Spring fingers centre a lance in a steel pipe of 140 mm bore, and each needs a replaceable foot that slides on the pipe with 14 N. The foot sits on a flat 34 x 20 of 1.5 mm strip with two 4.5 mm holes 14 apart; the bore is 16 mm above that seat. Half the fingers flex about a root 69 mm behind the seat's middle and 31.5 below it, the others about one as far ahead; free, they stand 2° further out. Every foot must slip into a pipe mouth 9 mm off centre without jamming, and the first half also back in from the far end. There is solvent, so no sparks. We use 80 a year.

A foot that slides on steel without sparks, and resists solvent, can be PA12. Its friction on steel is about 0.35. It is curved both ways, and 80 a year don't pay for a mould, so it is printed from powder and tumbled smooth.

It is 16 high, with a land of about 3 mm left between rounded edges. Going in, the mouth pushes the ramp back as well as down, and too steep a ramp would jam where the root lies behind. With 18°, the limit at the ramp's top is atan(73/47.5) − 18 = 39°, a friction of 0.8; 30° would allow only 0.5. The way back pushes such a finger down in any case, so that ramp is 30° and shorter.

The tip lies 14 mm below the land. The free finger lifts it by up to 4, which leaves at least 10 for a mouth 9 off centre.

Across, the crown has a 16 mm radius, so no edge scrapes. Two 3.3 mm pilot holes, 10 deep, take thread-forming screws.

CAD program (FreeCAD, mm):

```python
"""Finger shoe."""

import math
import FreeCAD as App
import Part
from FreeCAD import Vector

FINGER_W = 20
SHOE_H, SHOE_NOSE, SHOE_LAND, SHOE_RAMPS, SHOE_BLEND = 16, 2, 8, (30, 18), 12  # ramps for the way back and for going in
SHOE_HOLES, SHOE_PILOT, SHOE_PILOT_L = 14, 3.3, 10  # for thread-forming screws 4.2 x 9.5


def tan(degrees):
    return math.tan(math.radians(degrees))


def blend(ramp, side):
    """Three points of the arc from the land to a ramp, on the side -1 or 1 along y."""
    x = SHOE_BLEND - SHOE_H
    y = side * (SHOE_LAND / 2 - SHOE_BLEND * tan(ramp / 2))
    angles = [math.radians(a) for a in (0, ramp / 2, ramp)]
    return [Vector(x - SHOE_BLEND * math.cos(a), y + side * SHOE_BLEND * math.sin(a), 0) for a in angles]


def make_finger_shoe():
    # a wear part, crowned both ways; z = 0 lies on the finger, +y looks ahead, the way the lance goes in
    land = SHOE_LAND / 2
    tail, nose = (land + (SHOE_H - SHOE_NOSE) / tan(ramp) for ramp in SHOE_RAMPS)
    back, front = blend(SHOE_RAMPS[0], -1), blend(SHOE_RAMPS[1], 1)
    outline = Part.makePolygon([
        back[2],
        Vector(-SHOE_NOSE, -tail, 0),
        Vector(0, -tail, 0),
        Vector(0, nose, 0),
        Vector(-SHOE_NOSE, nose, 0),
        front[2],
    ])
    half = Part.Wire(outline.Edges + [
        Part.Arc(front[2], front[1], front[0]).toShape(),
        Part.LineSegment(front[0], back[0]).toShape(),
        Part.Arc(back[0], back[1], back[2]).toShape(),
    ])
    shoe = Part.Face(half).revolve(Vector(0, 0, 0), Vector(0, 1, 0), 180)
    block = Part.makeBox(FINGER_W, 2 * nose, 2 * SHOE_H, Vector(-FINGER_W / 2, -nose, 0))
    shoe = shoe.common(block).removeSplitter()
    pilots = [
        Part.makeCylinder(SHOE_PILOT / 2, SHOE_PILOT_L, Vector(0, y, 0))
        for y in (-SHOE_HOLES / 2, SHOE_HOLES / 2)
    ]
    return shoe.cut(pilots)


result = make_finger_shoe()
Part.show(result)
```
